- Holds an ultrasonic distance sensor in a robot's sloping outer cover and gives it a clear view. 600 a year.
- The cover is 4 mm thick and leans in 26° from upright. At the sensor's height its outside radius is 241 mm.
- Opening in the cover, seen level from outside: 62 mm wide, 44 mm high, 21 mm corner radius.
- Sensor: a 45 × 20 mm board with two round cans, 16 mm in diameter and 12 mm long, 26 mm apart side by side. Both must look out level, at the middle of the opening.
- Nothing may stand proud of the cover, where passing bags would catch it.
- Indoor use, in plain view; no load but a poking finger.

The sensor must look level through a wall that leans 26°, so the cup needs an upright floor and a slanted, curved rim. That shape is awkward to mould but costs nothing extra in nylon powder printing, and 600 small parts a year can be nested together.

- **Floor:** upright and 4 mm thick, its face about 16 mm behind the skin at mid-height. Two 16.4 mm holes locate the cans, whose fronts stay about 3 mm or more inside the skin. The board is glued to the floor's back, since a finger can reach the cans.
- **Flare:** the hollow widens from 48 × 30 mm at the floor to about 58 mm across at the mouth, which leans the side walls away from the beams.
- **Rim:** it follows the cover's curve and lies flush, with 0.3 mm of gap all round.
- **Flange:** 2 mm thick and 5 mm wider than the opening on every side. It is bonded behind the cover, where no ledge backs it against a finger, so the glue alone keeps the cup from peeling off inward. A push of 50 N on about 1,070 mm² of joint is 0.05 MPa on average, little for a structural adhesive on roughened nylon.

It is painted with the cover's colour.

CAD program (build123d, mm):

```python
"""Sonar cup. A dimple that flares from the cans out into the skirt, which is the robot's sloping cover.

The origin is on the ground under the robot's middle; z is up, and the cans look toward -y.
"""

import math
from functools import cache
from build123d import *

WALL = 4
BOND = 0.2
SKIRT_R, SKIRT_LOW, SKIRT_KNEE, KNEE_R, SKIRT_LEAN, WAIST_Z = 293, 68, 278, 140, 26, 450
SKIRT_SHIFT = 8  # y of the skirt's upright axis
SONAR_Z = 385
SONAR_CUP = (62, 44)
SONAR_FLOOR = 225
SONAR_FLARE = 7
CAN_D = 16
CAN_PITCH = 26
REACH = 400
BEHIND = Plane.XZ  # seen from outside the cover: x, z


@cache
def skirt_skin(wall):
    lean = math.radians(SKIRT_LEAN)
    r, knee, low, top = SKIRT_R - wall, SKIRT_KNEE - wall * math.tan(lean / 2), SKIRT_LOW - 30, WAIST_Z + 30
    with BuildPart() as skirt:
        with BuildSketch(Plane.YZ.shift_origin((0, SKIRT_SHIFT, 0))):
            with BuildLine():
                side = FilletPolyline((r, low), (r, knee), (r - (top - knee) * math.tan(lean), top), radius=KNEE_R - wall)
                Polyline(side @ 1, (0, top), (0, low), side @ 0)
            make_face()
        revolve(axis=Axis((0, SKIRT_SHIFT, 0), (0, 0, 1)))
    return skirt.part.solid()


def prism(sketch, plane, length=REACH):
    return Solid.extrude(plane * sketch.face(), plane.z_dir * length)


def layer(surface, outer, inner, bounds):
    """What lies between two depths under a skin, inside a prism."""
    return (surface(outer) & bounds) - surface(inner)


def oblong(size, at, r=0, grow=0):
    with BuildSketch() as sketch:
        with Locations(at):
            if r:
                RectangleRounded(size[0] + 2 * grow, size[1] + 2 * grow, r + grow)
            else:
                Rectangle(size[0] + 2 * grow, size[1] + 2 * grow)
    return sketch.sketch


def toward(bearing, lean=0):
    a, b = math.radians(bearing), math.radians(lean)
    return Vector(math.sin(a) * math.cos(b), -math.cos(a) * math.cos(b), math.sin(b))


def sonar_edge(grow=0):
    return oblong(SONAR_CUP, (0, SONAR_Z), SONAR_CUP[1] / 2 - 1, grow)


floor, lean = BEHIND.offset(SONAR_FLOOR - SKIRT_SHIFT), math.radians(SKIRT_LEAN)
mouth = Plane((0, SKIRT_SHIFT - SKIRT_R + (SONAR_Z - SKIRT_KNEE) * math.tan(lean) - BOND, SONAR_Z), (1, 0, 0), toward(0, SKIRT_LEAN))
lip = oblong((SONAR_CUP[0] - 3, (SONAR_CUP[1] - 3) / math.cos(lean)), (0, 0), SONAR_CUP[1] / 2)
with BuildPart() as cup:
    add(skirt_skin(0) & prism(sonar_edge(-0.3), floor.offset(-4)))
    add(layer(skirt_skin, WALL + BOND, WALL + BOND + 2, prism(sonar_edge(5), BEHIND)))
    loft([floor * sonar_edge(-SONAR_FLARE), mouth * lip], ruled=True, mode=Mode.SUBTRACT)
    with BuildSketch(BEHIND):
        with Locations((-CAN_PITCH / 2, SONAR_Z), (CAN_PITCH / 2, SONAR_Z)):
            Circle(CAN_D / 2 + BOND)
    extrude(amount=REACH, mode=Mode.SUBTRACT)

result = cup.part
```
